A pair of these jaws grips the jacket of a 25 to 36.8 mm cord behind a connector's gland and holds a 670 N pull, 335 N on each. They slide toward the cord in a frame's window, 18 mm long along the cord; measured from the cord's axis, posts 33.5 mm out to either side stop each jaw 7.5 mm from the middle plane, and rails 2.4 mm wide and high run along the window's rear wall at 17 mm to either side. Two M4 x 40 screws, 28 mm to either side, with 8 mm heads and 7 mm square nuts, draw the jaws in from up to 7 mm further out, and must be tightened with a screwdriver alone. The connector works outdoors, and 40,000 jaws are needed a year.

Each jaw is a beam: the screws pull at its ends and the cord pushes in the middle. I mould it in PA6 with 30% glass for stiffness.

The back rises as a gable to 31 mm from the cord's axis, deepest where the bending is greatest, and falls to ears 5.3 mm thick, of which the 1.5 mm deep seats leave 3.8 mm under the screw's head and the nut. Hollows 8.8 mm wide core out the lump and leave a roof 4 mm thick at the crown and sides of about 4.4 mm. Those sides run on as cheeks that brace the ears.

The saddle's ribs have a radius of 18.5 mm, centred 7 mm beyond the middle plane. The pair so closes to 2 × (18.5 − 7) = 23 mm and opens to 37. The two ribs stand 1.2 mm high and bite into the jacket.

One ear seats a screw head and the other a nut, so one mould makes both jaws. The nut's pocket stops it turning, and crush ribs keep it in. Slots 2.9 mm wide run on the rails. Everything opens along the sliding direction, so the mould needs no slides.

The part in FreeCAD (millimetres):

```python
"""Clamp jaw."""

import math

import FreeCAD as App
import Part
from FreeCAD import Vector

DRAFT = 0.5
PLAY = 0.25
FRAME_R = 38
WINDOW_Z = 236
WINDOW_END = 254
POST_HALF = 7.5
RAIL_Y = 17
RAIL = 2.4
JAW_BACK = 12.8
CABLE_R = 18.5
JAW_TRAVEL = 7
CLAMP_Y = 28
SQUARE_NUT = 7
JAW_CROWN, JAW_HOLLOW, JAW_WEB, JAW_RIB, JAW_RIB_Z = 31, 8.8, 4, 1.2, 6.5
NUT_SEAT = JAW_BACK - 1.5
CRUSH = 0.15

X, Z = Vector(1, 0, 0), Vector(0, 0, 1)


def tapered_slot(x, y, width, height, taper):
    """Lofts a rounded rectangle along X; a positive taper narrows it."""
    a, b = width / 2 - 0.6, height / 2 - 0.6
    wires = []
    for length in (0, JAW_CROWN):
        r = 0.6 - length * math.tan(math.radians(taper))
        arcs = []
        for start, cy, cz in ((0, a, b), (90, -a, b), (180, -a, -b), (270, a, -b)):
            angles = [math.radians(start + step) for step in (0, 45, 90)]
            arcs.append([Vector(x + length, y + cy + r * math.cos(t), cz + r * math.sin(t)) for t in angles])
        edges = []
        for arc, following in zip(arcs, arcs[1:] + arcs[:1]):
            edges.append(Part.Arc(*arc).toShape())
            edges.append(Part.makeLine(arc[2], following[0]))
        wires.append(Part.Wire(edges))
    return Part.makeLoft(wires, True, True)


def jaw_outline():
    """Two ears under a gable, which is deepest where the cord bends the jaw most."""
    side = [(JAW_CROWN, 7), (JAW_BACK, CLAMP_Y + 4), (JAW_BACK, FRAME_R), (0, FRAME_R)]
    corners = side + [(x, -y) for x, y in reversed(side)]
    points = [Vector(x, y, -FRAME_R) for x, y in corners]
    outline = Part.Face(Part.makePolygon(points + points[:1])).extrude(Z * (2 * FRAME_R))
    upright = [e for e in outline.Edges if abs(e.CenterOfMass.z) < 0.01]
    outline = outline.makeFillet(4, [e for e in upright if e.CenterOfMass.x > 1 and 1 < abs(e.CenterOfMass.y) < FRAME_R - 1])
    return outline.common(Part.makeCylinder(FRAME_R - 0.2, 2 * FRAME_R, Vector(0, 0, -FRAME_R)))


def jaw_hollow():
    """Cores the gable out from the cord's side, and leaves it a roof."""
    hollow = tapered_slot(POST_HALF, 0, 2 * RAIL_Y - JAW_WEB, JAW_HOLLOW, DRAFT)
    return hollow.common(jaw_outline().translated(Vector(-JAW_WEB, 0, 0)))


half, cable, saddle_r = (WINDOW_END - WINDOW_Z) / 2 - PLAY, Vector(-JAW_TRAVEL, 0, 0), CABLE_R + JAW_RIB

# Drafted block with a groove for each rail
sections = []
for length in (0, JAW_CROWN):
    inset = length * math.tan(math.radians(DRAFT))
    y, z, groove = 1.5 * FRAME_R - inset, half - inset, RAIL / 2 + PLAY + inset
    corners = [(-y, -z), (y, -z), (y, z)]
    for rail_y in (RAIL_Y, -RAIL_Y):
        corners += [
            (rail_y + groove, z),
            (rail_y + groove, z - RAIL),
            (rail_y - groove, z - RAIL),
            (rail_y - groove, z),
        ]
    corners.append((-y, z))
    points = [Vector(POST_HALF + length, *corner) for corner in corners]
    sections.append(Part.makePolygon(points + points[:1]))
jaw = jaw_outline().common(Part.makeLoft(sections, True, True))

# Saddle with two gripping ribs that open to 37 and close to 23
ribs = [(r, z + step) for z in (-JAW_RIB_Z, JAW_RIB_Z) for r, step in ((saddle_r, -1.4), (CABLE_R, -0.4), (CABLE_R, 0.4), (saddle_r, 1.4))]
corners = [(0, -half - 1), (saddle_r, -half - 1), *ribs, (saddle_r, half + 1), (0, half + 1)]
points = [cable + Vector(r, 0, z) for r, z in corners]
saddle = Part.Face(Part.makePolygon(points + points[:1])).revolve(cable, Z, 360)
jaw = jaw.cut(saddle).cut(jaw_hollow())

# Ways for head and nut, between cheeks that brace the ears
for y in (CLAMP_Y, -CLAMP_Y):
    jaw = jaw.cut(tapered_slot(JAW_BACK, y, 2 * (CLAMP_Y - RAIL_Y) - JAW_WEB, JAW_HOLLOW, -1))

# Screw holes, a seat for one head, and a pocket with crush ribs for one square nut
for y in (CLAMP_Y, -CLAMP_Y):
    jaw = jaw.cut(Part.makeCylinder(2.25, 2 * JAW_BACK, Vector(0, y, 0), X))
jaw = jaw.cut(Part.makeCylinder(4.25, 2 * (JAW_BACK - NUT_SEAT), Vector(NUT_SEAT, -CLAMP_Y, 0), X))
pocket = SQUARE_NUT + PLAY
jaw = jaw.cut(Part.makeBox(2 * (JAW_BACK - NUT_SEAT), pocket, pocket, Vector(NUT_SEAT, CLAMP_Y - pocket / 2, -pocket / 2)))
reach = SQUARE_NUT / 2 - CRUSH + 0.6
crush_ribs = [
    Part.makeCylinder(0.6, JAW_BACK - NUT_SEAT, Vector(NUT_SEAT, CLAMP_Y + y, z), X)
    for y, z in ((reach, 0), (0, reach), (-reach, 0), (0, -reach))
]
jaw = jaw.multiFuse(crush_ribs).removeSplitter()

result = jaw
Part.show(result)
```
